Close the open side of a robot's elbow, which houses a drive board and a loop of cable. Take the elbow's axis as origin, y toward the forearm, and heights from the housing's rim.

- Rim: round end of 54 mm radius at −y, flanks at x = ±52, square end at y = 115 with sharp corners. The rim is at least 8 mm wide.
- M3 threads at (±26.7, −41.1), (±48.2, 12), (±47, 75) and (±26, 110), each 7 mm deep.
- The cable loop crosses near the axis, up to 18.5 mm above the rim.
- At y = 115 the arm carries on as a slimmer barrel. A high edge there would catch sleeves, so keep the lid under 8 mm high at that end.
- Students work beside the arm; knocks are the only load.
- Removable with a hex key. 50 a year.

The cable wants height at the axis, and the forearm end wants almost none. So the cover is 23 mm high over the joint, and from y = 86 its top curves down to 6 mm at the end.

It is milled from 6061-T6 plate in two set-ups. The outline follows the housing, 169 mm by 108 mm. Round the other sides a 4 mm lip leads into a bevel 22 mm wide, and the edge of the top is rounded to 6 mm.

Under a 3 mm roof there are 20 mm of height, 1.5 mm more than the loop takes. The hollow draws in toward the top, so it stays inside the falling curve at the forearm end.

Eight M3×8 screws lie in 6.2 mm counterbores with 3 mm of metal under their heads. The last pair, at y = 110, still has about 13 mm of cover height round it, so those heads are sunk too.

CAD program (CadQuery, mm):

```python
"""Elbow cover."""

import math
import cadquery as cq

LEVEL_LOW = -1  # the room starts below the open side
CLEAR = 3.4
SCREW_INSET = 5

# the elbow link
radius, half, blend, end = 54, 52, 400, 115
cover, bevel = 23, 22
tip_screws, flank_screws, end_screws = (-33, 33), (12, 75), 26
ramp = (86, 6)

# its cover
lip, face_corner, face_round = 4, 9, 6
wall, land, inner_round = 3, 9.5, 5
seat, recess = 3, 6.2

# How far from the axis the round end has blended into the straight flanks.
blend_run = math.sqrt((radius + blend) ** 2 - (half + blend) ** 2)


def polar(radius, angle):
    return radius * math.cos(math.radians(angle)), radius * math.sin(math.radians(angle))


def paddle(z, inset, corner, end):
    """A link's outline: a round end, blended into straight flanks, and a square end."""
    r, h, share = radius - inset, half - inset, (radius - inset) / (radius + blend)
    x, y = (half + blend) * share, blend_run * share
    outline = (
        cq.Workplane("XY", origin=(0, 0, z))
        .moveTo(-x, y)
        .threePointArc((0, -r), (x, y))
        .tangentArcPoint((h, blend_run), relative=False)
        .lineTo(h, end - corner)
    )
    if corner:
        outline = outline.tangentArcPoint((h - corner, end), relative=False)
    outline = outline.lineTo(corner - h, end)
    if corner:
        outline = outline.tangentArcPoint((-h, end - corner), relative=False)
    return outline.lineTo(-h, blend_run).tangentArcPoint((-x, y), relative=False).close()


def loft(low, high):
    return cq.Workplane(obj=cq.Solid.makeLoft([low.val(), high.val()], True))


def cover_screws():
    spots = [polar(radius - SCREW_INSET, angle - 90) for angle in tip_screws]
    for y in flank_screws:
        short = max(blend_run - y, 0)
        x = half + blend - math.sqrt((blend + SCREW_INSET) ** 2 - short ** 2)
        spots += [(x, y), (-x, y)]
    return spots + [(hand * end_screws, end - SCREW_INSET) for hand in (1, -1)]


inset = bevel + wall / 2
room = (
    loft(
        paddle(LEVEL_LOW, land, face_corner + inset - land, end - land),
        paddle(cover - wall, inset, face_corner, end - inset),
    )
    .faces(">Z").edges().fillet(inner_round)
)

long_end = end + bevel  # the ramp cuts this end back
shell = (
    paddle(0, 0, 0, long_end).extrude(lip)
    .union(loft(paddle(lip, 0, 0, long_end), paddle(cover, bevel, 0, long_end)))
    .faces(">Z").edges("not >Y").fillet(face_round)
)

# the elbow's cover runs out in a curve toward the forearm
run, drop = end - ramp[0], cover - ramp[1]
ramp_radius = (run ** 2 + drop ** 2) / (2 * drop)
half_turn = math.atan2(drop, run)
ramp_middle = (
    ramp[0] + ramp_radius * math.sin(half_turn),
    cover - ramp_radius * (1 - math.cos(half_turn)),
)
ramp_cut = (
    cq.Workplane("YZ")
    .moveTo(ramp[0], cover)
    .threePointArc(ramp_middle, (end, ramp[1]))
    .lineTo(end, -1)
    .lineTo(long_end + 1, -1)
    .lineTo(long_end + 1, cover + 1)
    .lineTo(ramp[0], cover + 1)
    .close()
    .extrude(radius, both=True)
)

result = (
    shell.cut(ramp_cut)
    .cut(room)
    .copyWorkplane(cq.Workplane("XY", origin=(0, 0, cover)))
    .pushPoints(cover_screws())
    .cboreHole(CLEAR, recess, cover - seat)
)
```
